Liquid tank for a spraying drone: 10 litres of pesticide mix, 500 a year.

Datum is the ground under the frame's centre; x runs rearward, z up.
- Four rods hold it by M5 screws at x ±68, z 168; their inner faces are at y ±142.
- A battery tray lies above, underside at z 245.5, with three M4 screws at x −119, y 66, −23 and −66.
- A pump bracket hangs under the floor near y −85, on four M4 screws, 52 mm apart in x and 58 mm across. It needs 55 mm and must stay 50 mm off the ground.
- Two spare M4 bosses go into the slope at the tank's upper front, at y ±60, z 219.
- The outlet faces down at the centre and ends at z 84. Outlet and filler take the same 63 x 6 screw closure with a 47 mm opening.
- A canopy overhead reaches forward to x −141. The 70 mm filler cap needs room for a hand.

Landings triple the weight, to about 300 N. No screw may leak. It must drain to the outlet and fill without trapping air.

At 500 a year rotation moulding suits a hollow part this size: the mould is cheap and the wall has no joint. HDPE stands up to pesticides. The wall is 3 mm.

The body is 326 mm long, 276 mm wide and 136 mm high, which leaves 4 mm to the rods' faces and 1.5 mm to the tray. Those gaps are filled by the flanges of blind bosses, spin welded into drilled openings, so no screw reaches the liquid.

The floor falls about 6 degrees from the sides to a 72 mm square sump over the outlet. A spout carries the filler to x −240, which leaves some 65 mm between cap and canopy. Its roof is only 7 mm below the tank's top, so air can leave by the neck until about 10 litres are in. That volume is to be checked by filling.

The mould parts on the middle plane, through both necks. Upright corners have a 56 mm radius and upper edges 14 mm, so that the powder coats them evenly. Both necks carry two turns of moulded thread.

The part in CadQuery (millimetres):

```python
"""Tank."""

import math
import cadquery as cq

EDGE = 0.5  # the thread's root is sunk this deep into the neck's wall
TANK_FRONT, TANK_REAR, TANK_W, TANK_R, TANK_WALL = -168, 158, 276, 56, 3
TANK_TOP, TANK_SHOULDER, TANK_RIM, TANK_LOW = 244, 205, 119, 108
TANK_TOP_FRONT, TANK_TOP_INSET, TANK_EDGE_R, SUMP_S = -134, 7, 14, 72
FLOOR_ANGLE = math.degrees(math.atan2(TANK_RIM - TANK_LOW, (TANK_W - SUMP_S) / 2))
FILLER_X, SPOUT_W, SPOUT_TOP, SPOUT_NOSE_Z, SPOUT_ROOT_Z, SPOUT_EDGE_R, SPOUT_BLEND_R = -240, 74, 237, 214, 140, 7, 4
NECK_D, NECK_TOP, NECK_FLARE, NECK_CHAMFER, MOUTH_D = 58, SPOUT_TOP + 26, 3, 1.2, 47
THREAD_D, NECK_PITCH, THREAD_SETBACK, THREAD_TURNS, THREAD_CREST, THREAD_FLANK, THREAD_RAMP = 63, 6, 19, 2, 1.6, 15, 45
OUTLET_Z = 84  # the outlet has the filler's neck and seal; its cap is a union ring over an insert that does not turn
HANGER_X = 68
HANGER_Y = 145
HANGER_Z = 168
HANGER_FLAT_T = 6
TANK_SIDE = TANK_W / 2
BOSS = (4, 10, 10, 16, 1.5)
SIDE_BOSS = (5, 12, 10, 26, HANGER_Y - HANGER_FLAT_T / 2 - TANK_SIDE)
SPARE_BOSS_Y, SPARE_BOSS_Z = 60, 219
TRAY_SCREW_X = 119
TRAY_SCREW_YS = (66, -66, -23)
PUMP_Y = -85
PUMP_FEET_XS = (-32, 20)
PUMP_FEET_Y = 29


def tan(angle):
    return math.tan(math.radians(angle))


def polar(radius, angle):
    return radius * math.cos(math.radians(angle)), radius * math.sin(math.radians(angle))


def mirrored(x, y):
    return [(x, y), (-x, y), (-x, -y), (x, -y)]


def lathed(profile):
    """A round body from its half section: (radius, z)."""
    return cq.Workplane("XZ").polyline(profile).close().revolve(360, (0, 0), (0, 1))


def at(x, y, z=0, tilt=0):
    """A place, tilted about its x axis."""
    return cq.Location((x, y, z), (1, 0, 0), tilt)


def facing(origin, normal):
    return cq.Location(cq.Plane(origin=origin, normal=normal))


TRAY_SCREWS = [(-TRAY_SCREW_X, y) for y in TRAY_SCREW_YS]
PUMP_PLACE = at(0, PUMP_Y, TANK_LOW - (PUMP_Y + SUMP_S / 2) * tan(FLOOR_ANGLE), -FLOOR_ANGLE)
PUMP_FEET = [(x, way * PUMP_FEET_Y) for x in PUMP_FEET_XS for way in (1, -1)]
SHOULDER_LEAN = (TANK_TOP_FRONT - TANK_FRONT) / (TANK_TOP - TANK_SHOULDER)
BOSS_SEATS = ([at(x, y, TANK_TOP) for x, y in TRAY_SCREWS] + [PUMP_PLACE * at(x, y, 0, 180) for x, y in PUMP_FEET]
              + [facing((TANK_FRONT + (SPARE_BOSS_Z - TANK_SHOULDER) * SHOULDER_LEAN, way * SPARE_BOSS_Y, SPARE_BOSS_Z), (-1, 0, SHOULDER_LEAN)) for way in (1, -1)])
SIDE_SEATS = [facing((x, y, HANGER_Z), (0, y, 0)) for x, y in mirrored(HANGER_X, TANK_SIDE)]
MOUTHS = [at(FILLER_X, 0, NECK_TOP), at(0, 0, OUTLET_Z, 180)]
TANK_OPENINGS = [(seat, d) for seats, d in ((MOUTHS, MOUTH_D), (BOSS_SEATS, BOSS[1]), (SIDE_SEATS, SIDE_BOSS[1])) for seat in seats]


def tank_belly(inset):
    front, rear, width, radius = TANK_FRONT + inset, TANK_REAR - inset, TANK_W - 2 * inset, TANK_R - inset
    rows = ((TANK_LOW + inset, -SUMP_S / 2, SUMP_S / 2, SUMP_S, SUMP_S / 4), (TANK_RIM + 0.9 * inset, front, rear, width, radius),
            (TANK_SHOULDER - 0.2 * inset, front, rear, width, radius),
            (TANK_TOP - inset, TANK_TOP_FRONT + inset / 2, rear - TANK_TOP_INSET + 0.15 * inset, width - 2 * TANK_TOP_INSET + 0.3 * inset,
             radius - 2 * TANK_TOP_INSET))
    sections = [cq.Sketch().rect(x1 - x0, across).vertices().fillet(corner).moved(cq.Location(cq.Vector((x0 + x1) / 2, 0, z)))
                for z, x0, x1, across, corner in rows]
    return (
        cq.Workplane("XY")
        .placeSketch(*sketches_in_order(sections))
        .loft(ruled=True)
        .edges()
        .filter(lambda edge: edge.BoundingBox().zlen < 1 and edge.Center().z > TANK_RIM - 1)
        .fillet(TANK_EDGE_R - inset)
    )


def sketches_in_order(sections):
    """The sections from the lowest up."""
    return sorted(sections, key=lambda section: section._faces.Center().z)


def tank_spout(inset):
    radius, root = SPOUT_W / 2 - inset, TANK_FRONT + 3 * TANK_EDGE_R
    normal = cq.Vector(SPOUT_NOSE_Z - SPOUT_ROOT_Z, 0, TANK_FRONT - FILLER_X + SPOUT_W / 2).normalized()
    below = (
        cq.Workplane(cq.Plane(origin=cq.Vector(TANK_FRONT, 0, SPOUT_ROOT_Z) + normal * inset, normal=normal))
        .rect(2 * TANK_W, 2 * TANK_W)
        .extrude(-TANK_W)
    )
    return (
        cq.Workplane("XY", origin=(0, 0, SPOUT_TOP - inset))
        .moveTo(FILLER_X, radius)
        .threePointArc((FILLER_X - radius, 0), (FILLER_X, -radius))
        .lineTo(root, -radius)
        .lineTo(root, radius)
        .close()
        .extrude(TANK_RIM + SPOUT_EDGE_R - SPOUT_TOP)
        .cut(below)
        .edges()
        .filter(lambda edge: edge.Center().x < TANK_FRONT and edge.BoundingBox().xlen > 1)
        .fillet(SPOUT_EDGE_R - inset)
    )


def tank_neck(radius, end, root):
    """Flares where it meets the wall."""
    way = math.copysign(1, end - root)
    return lathed([(0, end), (radius - NECK_CHAMFER, end), (radius, end - way * NECK_CHAMFER), (radius, root + way * NECK_FLARE),
                   (radius + NECK_FLARE, root - way * NECK_FLARE), (0, root - way * NECK_FLARE)])


def tank_body(inset):
    """The tank as a solid, that far inside its outer skin."""
    # the seam between spout and belly lies on the belly's front
    seam = cq.selectors.BoxSelector(
        (TANK_FRONT - 2, -SPOUT_W / 2 - 2, TANK_LOW), (TANK_TOP_FRONT, SPOUT_W / 2 + 2, TANK_TOP), boundingbox=True
    )
    return (
        tank_belly(inset)
        .union(tank_spout(inset))
        .edges(seam)
        .fillet(SPOUT_BLEND_R + inset)
        .union(tank_neck(NECK_D / 2 - inset, NECK_TOP - inset, SPOUT_TOP - inset / 4).translate((FILLER_X, 0, 0)))
        .union(tank_neck(NECK_D / 2 - inset, OUTLET_Z + inset, TANK_LOW + inset / 4))
    )


def thread_turn(inner, outer, z):
    """One right-handed turn of the neck's thread between two radii, from z upward."""
    halves = [(r, THREAD_CREST / 2 + (THREAD_D / 2 - r) * tan(THREAD_FLANK)) for r in (inner, outer)]
    path = cq.Wire.makeHelix(NECK_PITCH, NECK_PITCH, THREAD_D / 2, center=cq.Vector(0, 0, z))
    return (
        cq.Workplane("XZ")
        .polyline([(r, z - half) for r, half in halves] + [(r, z + half) for r, half in halves[::-1]])
        .close()
        .sweep(path, isFrenet=True)
    )


def thread_ramp(way):
    """What is taken off an end of the neck's thread, so that it rises gently out of the wall."""
    foot, crest, outside = NECK_D / 2 - EDGE / 2, THREAD_D / 2 + EDGE / 2, THREAD_D
    return (
        cq.Workplane("XY")
        .moveTo(*polar(foot, -way))
        .threePointArc(polar((foot + crest) / 2, way * THREAD_RAMP / 2), polar(crest, way * (THREAD_RAMP + 1)))
        .lineTo(*polar(outside, way * THREAD_RAMP))
        .lineTo(*polar(outside, -way))
        .close()
        .extrude(NECK_PITCH / 2, both=True)
    )


def neck_thread():
    rib = thread_turn(NECK_D / 2 - EDGE, THREAD_D / 2, -THREAD_SETBACK)
    for k in range(1, THREAD_TURNS):
        rib = rib.union(thread_turn(NECK_D / 2 - EDGE, THREAD_D / 2, k * NECK_PITCH - THREAD_SETBACK))
    for way, z in ((1, -THREAD_SETBACK), (-1, THREAD_TURNS * NECK_PITCH - THREAD_SETBACK)):
        rib = rib.cut(thread_ramp(way).translate((0, 0, z)))
    return rib


def tank_outside():
    body = tank_body(0)
    thread = neck_thread().rotate((0, 0, 0), (0, 0, 1), 90).val()
    for mouth in MOUTHS:
        body = body.union(cq.Workplane(obj=thread.moved(mouth)))
    return body


tank = tank_outside().cut(tank_body(TANK_WALL))
for seat, d in TANK_OPENINGS:
    tank = tank.cut(cq.Workplane(cq.Plane(seat)).circle(d / 2).extrude(1.5 * TANK_WALL, both=True))

result = tank
```
